The hub that carries a wafer rotor is drawn onto its motor shaft by one central fastener, worked from the front, which must also keep rinse water away from the plain steel shaft inside. Measured rearward from the hub's front face, there is a 14 mm counterbore, 17 mm deep with a mouth widened to 15 mm, then a 6.6 mm hole through a 5 mm web, and from 24 mm on an M6 thread in the shaft, 18 mm deep. A key takes the 4 N m of braking and the hub's bore the side loads, so only the clamping force remains; the front face is sprayed with deionized water and dried with nitrogen at up to 100 °C at 2,400 rpm, nothing may stand proud of it, and the yearly need is 300.

A standard cap screw would leave a deep pocket of water in the counterbore, and a leak under its head. So the head is made 17 mm long: it fills the counterbore and ends flush with the hub. It is 13.9 mm across, 0.05 mm a side smaller than its hole.

An O-ring of 11 x 1.5 mm sits in a groove 4 mm below the front. The groove's root is 11.6 mm, which leaves 1.2 mm for the cord and squeezes it by a fifth. The widened mouth lets the ring slide in uncut.

The whole screw is 37 mm long, so 13 mm of its M6 thread engage in the shaft, and 5 mm of tapped depth stay free. A 4.7 mm neck, 2 mm long, lets the threading tool run out under the head.

I turn it from 316L rod, as its face is in the rinse, and electropolish it. The 5 mm hexagon socket is drilled to 7 mm, so that the broach's chips have room.

The model, in FreeCAD:

```python
"""Drive screw. Draws the hub onto the motor shaft; the O-ring in its head keeps water out of the hub. z = 0 is the hub's front face, and rearward is -z."""

import math

import FreeCAD as App
import Part
from FreeCAD import Vector

SLIP_FIT = 0.1
EDGE = 0.5
BOLT_L, BOLT_HEAD, BOLT_HEAD_L, BOLT_RING_Z, BOLT_RELIEF = 37, 14, 17, -4, (4.7, 2)
BOLT_SOCKET = (5, 5, 7)  # across flats, depth, depth of the chip room
GROOVE_W = {1.5: 2, 2: 2.6}
BOLT_RING = (11, 1.5)
BOLT_GROOVE = 11.6


def hexagon(flats, z0, z1):
    r = flats / 2 / math.cos(math.pi / 6)
    points = [Vector(r * math.cos(i * math.pi / 3), r * math.sin(i * math.pi / 3), z0) for i in range(6)]
    outline = Part.makePolygon(points + points[:1])
    return Part.Face(outline).extrude(Vector(0, 0, z1 - z0))


def turned(*profile):
    """Revolves a profile of (diameter, z) about z."""
    points = [Vector(d / 2, 0, z) for d, z in profile]
    half = Part.Face(Part.makePolygon(points + points[:1]))
    return half.revolve(Vector(0, 0, 0), Vector(0, 0, 1), 360)


def groove_ends(ring, z):
    half = GROOVE_W[ring[1]] / 2
    return z - half, z + half


BOLT_GROOVE_ZS = groove_ends(BOLT_RING, BOLT_RING_Z)


def shank(d, length):
    tip = min(0.12 * d, 0.6)
    return (0, -length), (d - 2 * tip, -length), (d, tip - length)


head, (neck, relief), (flats, deep, drilled) = BOLT_HEAD - SLIP_FIT, BOLT_RELIEF, BOLT_SOCKET
z0, z1 = BOLT_GROOVE_ZS
screw = turned(*shank(6, BOLT_L), (6, -BOLT_HEAD_L - relief), (neck, -BOLT_HEAD_L - relief), (neck, -BOLT_HEAD_L), (head, -BOLT_HEAD_L),
               (head, z0), (BOLT_GROOVE, z0), (BOLT_GROOVE, z1), (head, z1),
               (head, -EDGE), (head - 2 * EDGE, 0), (0, 0))
screw = screw.cut(hexagon(flats, -deep, 0))
screw = screw.cut(Part.makeCylinder((flats + SLIP_FIT) / 2, drilled, Vector(0, 0, -drilled)))

result = screw
Part.show(result)
```
